Each of two drive motors in a combat robot turns an 80-tooth, module 1.5 gear at 4:1, on shafts 75 mm apart; design the small gear, of which two are used yearly. The motor shaft is 12 mm in diameter with a 4 × 4 mm key, and runs 15.6 mm beyond its shoulder, where a washer and an M5 screw in its end must clamp the small gear. Its partner is 14 mm wide and starts 0.5 mm beyond that shoulder, the motor must come out through a 35 mm hole with the small gear in place, and peak torque is 3 N m in either direction, with shocks.

Ratio and centre distance both lead to 20 teeth. The outside diameter is then 1.5 × 22 = 33 mm, which passes the 35 mm hole with 1 mm all round.

I make the gear 16 mm wide. That covers the whole 14 mm partner, and stands 0.4 mm beyond the shaft's end, so the washer clamps the gear and not the shaft.

Tooth force is 3 / 0.015 = 200 N, and root stress only about 200 / (14 × 1.5 × 0.32) = 30 MPa. Wear and shock matter more, so the steel is 16MnCr5 with a hardened case.

Between keyway and tooth root, 5.3 mm of metal remains, enough for a separate gear on a standard key. The blank is turned, broached and hobbed; the bore is ground after hardening, to run true. Small countersinks lead it on to the shaft.

The model, in build123d:

```python
"""Motor pinion."""

from math import acos, cos, degrees, radians, sin, sqrt
from build123d import *

MODULE = 1.5
BACKLASH = 0.12
MOTOR_TEETH = 20
MOTOR_PINION_W = 16
GEAR_HOLES = 6
GEAR_HOLE_D = 25
DRIVE_SHAFT_D = 12
KEY_PINION = (4, 4, 14, 2.5, 1.8)
DOWN = Rot(180, 0, 0)


def polar(r, angle):
    return r * cos(radians(angle)), r * sin(radians(angle))


def keyway(key, bore):
    """The keyway of a hub, on its +x side."""
    Box(bore / 2 + key[4], key[0], 1000, align=(Align.MIN, Align.CENTER, Align.CENTER), mode=Mode.SUBTRACT)


def teeth(count, z):
    """The outline of a 20 degree involute spur gear, with a tooth on +x."""
    pitch = MODULE * count / 2
    base, tip, root = pitch * cos(radians(20)), pitch + MODULE, pitch - 1.25 * MODULE
    involute = lambda r: degrees(sqrt(max(r * r / base ** 2 - 1, 0)) - acos(min(base / r, 1)))
    half = lambda r: 90 / count - degrees(BACKLASH / 2 / pitch) + involute(pitch) - involute(r)
    start = max(base, root + 0.4)
    flank, foot = (start, (start + tip) / 2, tip), half(start) + degrees(0.35 / root)
    tooth = [Edge.make_line(polar(tip, -half(tip)), polar(tip, half(tip))), Edge.make_line(polar(root, foot), polar(root, 360 / count - foot))]
    for side in (-1, 1):
        tooth += [Edge.make_three_point_arc(*[polar(r, side * half(r)) for r in flank]), Edge.make_line(polar(root, side * foot), polar(start, side * half(start)))]
    with BuildSketch(Plane.XY.offset(z)) as sketch:
        add(Face(Wire([edge.rotate(Axis.Z, 360 * k / count) for k in range(count) for edge in tooth])))
    return sketch.sketch


MOTOR_PINION = (MOTOR_TEETH, MOTOR_PINION_W, DRIVE_SHAFT_D, KEY_PINION, None)


def make_gear(count, width, bore, key, hole_r):
    with BuildPart() as part:
        extrude(teeth(count, 0), width, dir=(0, 0, 1))
        with Locations(DOWN, Pos(0, 0, width)):
            CounterSinkHole(bore / 2, bore / 2 + 0.5, width, 90)
        keyway(key, bore)
        if hole_r:
            with PolarLocations(hole_r, GEAR_HOLES, 180 / GEAR_HOLES):
                Hole(GEAR_HOLE_D / 2)
    return part.part


result = make_gear(*MOTOR_PINION)
```
